- One half of a carrying handle on a pool robot. It is joined to an identical copy, turned by 180 degrees.
- Datum: midway between the centres of the two feet's seats. These are let into the robot's skin, which bulges between them to 4 mm above the datum, measured along the handle's lean.
- Feet stand at ±63 mm on flat seats that fall 7.5 degrees outward. There is room for feet 64 x 40 mm.
- An M4 screw comes up through each seat into a square nut, 7 x 7 x 3.2 mm, which must not turn or drop out.
- The finished handle leans 39 degrees and takes 150 N straight up; each screw then pulls 160 N.
- Wet fingers need about 30 mm under the grip.
- Trapped air is welcome: it lightens the robot in water.
- Sun and chlorine; 80,000 halves a year.

Splitting the handle lengthwise lets a plain core form the hollow, and identical halves need only one mould. ASA suits the sun and welds ultrasonically: each half carries the 0.3 mm weld ridges for one end, plus one locating peg and one hole.

Put together, the two halves' ridges close the seam all round. They run to 90 degrees at the crown, where the other half's go on, and each foot's arcs cross the grip's lines and the floor's. Lines that stop at 88 degrees leave about 5 mm of the seam unwelded at the crown, and an arc and a grip's line that end short of each other leave up to 9 mm at each foot's outer side. The trapped air, some 0.4 N of lift in each handle, can leak out through such gaps and let water in. Only the screw's hole, at the bottom, stays open.

The grip is an arch, 42 mm high to its centre line, and 21 x 17 mm across both halves with 2.5 mm walls. Taken as a straight beam over 142 mm, 150 N gives 5.3 N m and about 12 MPa.

Each foot has a 3 mm floor. Ribs 7.15 mm apart hold the nut, which the second half shuts in. The nut bears on 34 mm² round the screw's hole, so 160 N presses with 4.7 MPa.

CAD program (CadQuery, mm):

```python
"""Handle half. Half of a hollow handle; two of them, welded, shut in a square nut in each foot. Each carries the weld's ridges for one end."""

import math
import cadquery as cq

UP, DOWN, SIDES = (0, 0, 1), (0, 0, -1), (-1, 1)
FINE_DRAFT = 0.6  # on ribs, bosses and bores
RIDGE_H = 0.3  # the energy director of an ultrasonic weld: a ridge of 90 degrees that melts into the other piece
FOOT_Y = 63
FOOT_TILT = 7.5
FOOT_L, FOOT_R, FOOT_SUNK, FOOT_FLOOR, HANDLE_WALL = 32, 20, 1, 3, 2.5
GRIP_TOP, GRIP_HALF, GRIP_START, GRIP_W, GRIP_T = 42, 71, 16, 10.5, 8.5  # an elliptic arch from GRIP_START degrees
NUT_SLOT = 7.15
NUT_RIB = 2


def sin(degrees):
    return math.sin(math.radians(degrees))


def cos(degrees):
    return math.cos(math.radians(degrees))


def tan(degrees):
    return math.tan(math.radians(degrees))


def post(at, way, d, length, draft=FINE_DRAFT):
    """A boss or core pin that is d across at its foot and narrows along way."""
    return cq.Solid.makeCone(d / 2, d / 2 - length * tan(draft), length, cq.Vector(*at), cq.Vector(*way))


def pad(x, y, half_x, half_y, z0, z1, draft=FINE_DRAFT):
    """A block that has its size at z0 and narrows toward z1."""
    less = abs(z1 - z0) * tan(draft)
    return (
        cq.Workplane("XY", origin=(x, y, z0))
        .rect(2 * half_x, 2 * half_y)
        .workplane(offset=z1 - z0)
        .rect(2 * (half_x - less), 2 * (half_y - less))
        .loft(ruled=True)
    )


def across(points, x0, x1):
    """An outline of (y, z) points, drawn out from x0 to x1."""
    return cq.Workplane("YZ", origin=(x0, 0, 0)).polyline(points).close().extrude(x1 - x0)


def ridge(points, z=0, way=1):
    """An energy director on a weld face at z, along a straight or smooth line through (x, y) points."""
    sections = []
    for k, point in enumerate(points):
        along = cq.Vector(*points[min(k + 1, len(points) - 1)]) - cq.Vector(*points[max(k - 1, 0)])
        plane = cq.Plane(origin=(*point, z), xDir=(0, 0, way), normal=along)
        corners = [(-0.1, -RIDGE_H - 0.1), (RIDGE_H, 0), (-0.1, RIDGE_H + 0.1)]
        sections.append(cq.Workplane(plane).polyline(corners).close().val())
    return cq.Solid.makeLoft(sections)


def foot_place(end):
    """Where a foot lies in its handle: x along the foot, y away from the shell."""
    return cq.Location(cq.Vector(end * FOOT_Y, 0, 0), cq.Vector(0, 0, 1), -end * FOOT_TILT)


def body(less, floor):
    foot = (
        cq.Workplane("XY")
        .ellipseArc(FOOT_L - less, FOOT_R - less, 180, 360, startAtCurrent=False)
        .close()
        .revolve(360, (0, 0, 0), (1, 0, 0))
        .rotate((0, 0, 0), (1, 0, 0), -20)
        .translate((0, -FOOT_SUNK, 0))
    )
    lean = tan(FINE_DRAFT) * (FOOT_R + 5)
    egg = foot.intersect(across([(floor, 0), (floor + lean, FOOT_R + 5), (40, FOOT_R + 5), (40, 0)], -40, 40))
    arcs = []
    for k in range(15):
        a = GRIP_START + (180 - 2 * GRIP_START) * k / 14
        plane = cq.Plane(
            origin=(GRIP_HALF * cos(a), GRIP_TOP * sin(a), 0),
            xDir=UP,
            normal=(-GRIP_HALF * sin(a), GRIP_TOP * cos(a), 0),
        )
        arcs.append(cq.Workplane(plane).ellipseArc(GRIP_W - less, GRIP_T - less, -90, 90, startAtCurrent=False).close().val())
    whole = cq.Workplane(obj=cq.Solid.makeLoft(arcs))
    for end in SIDES:
        whole = whole.union(egg.val().moved(foot_place(end)))
    return whole


# for the nut
pocket = pad(0, FOOT_FLOOR + 4.3, 4, 0.7, 0, FOOT_R, draft=-FINE_DRAFT)
for side in SIDES:
    pocket = pocket.union(pad(side * (NUT_SLOT + NUT_RIB) / 2, 4.6, NUT_RIB / 2, 3.5, 0, FOOT_R, draft=-FINE_DRAFT))
pocket = pocket.union(pad(0, FOOT_FLOOR + 2, 0.6, 2.5, NUT_SLOT / 2, FOOT_R, draft=-FINE_DRAFT))
pegs = [(foot_place(end) * cq.Location(cq.Vector(end * 15, FOOT_FLOOR + 1.6, 0))).toTuple()[0] for end in SIDES]
ribs = [pocket.val().moved(foot_place(end)) for end in SIDES] + [post(at, UP, 4.4, FOOT_R, -FINE_DRAFT) for at in pegs]


def on_grip(a, out):
    at = cq.Vector(GRIP_HALF * cos(a), GRIP_TOP * sin(a), 0)
    at += cq.Vector(GRIP_TOP * cos(a), GRIP_HALF * sin(a), 0).normalized() * (out * (GRIP_T - HANDLE_WALL / 2))
    return at.x, at.y


def on_foot(x, y):
    return (foot_place(1) * cq.Location(cq.Vector(x, y, 0))).toTuple()[0][:2]


# the lines cross at the corners and end at the crown, where the other half's go on: only the screw's hole stays open
weld = [[on_grip(start + (90 - start) * k / 8, out) for k in range(9)] for out, start in ((1, 16.5), (-1, 33))]
weld += [[on_foot((FOOT_L - HANDLE_WALL / 2) * cos(a), (FOOT_R - HANDLE_WALL / 2) * sin(a) - FOOT_SUNK) for a in arc] for arc in (range(5, 74, 4), range(110, 175, 8))]
weld += [[on_foot(side * x, FOOT_FLOOR / 2) for x in (3, FOOT_L - 1)] for side in SIDES]

hollow = body(HANDLE_WALL, FOOT_FLOOR)
for rib in ribs:
    hollow = hollow.cut(rib)
half = body(0, 0).cut(hollow)

screw = cq.Workplane("XZ", origin=(0, -1, 0)).circle(4.4 / 2).extrude(-12)
for end in SIDES:
    half = half.cut(screw.val().moved(foot_place(end)))
half = half.cut(post(pegs[0], UP, 2.2, 3))
half = half.union(post(pegs[1], DOWN, 2.1, 2.5, 2))
for line in weld:  # one by one, as they cross
    half = half.union(ridge(line, 0, -1))

result = half
```
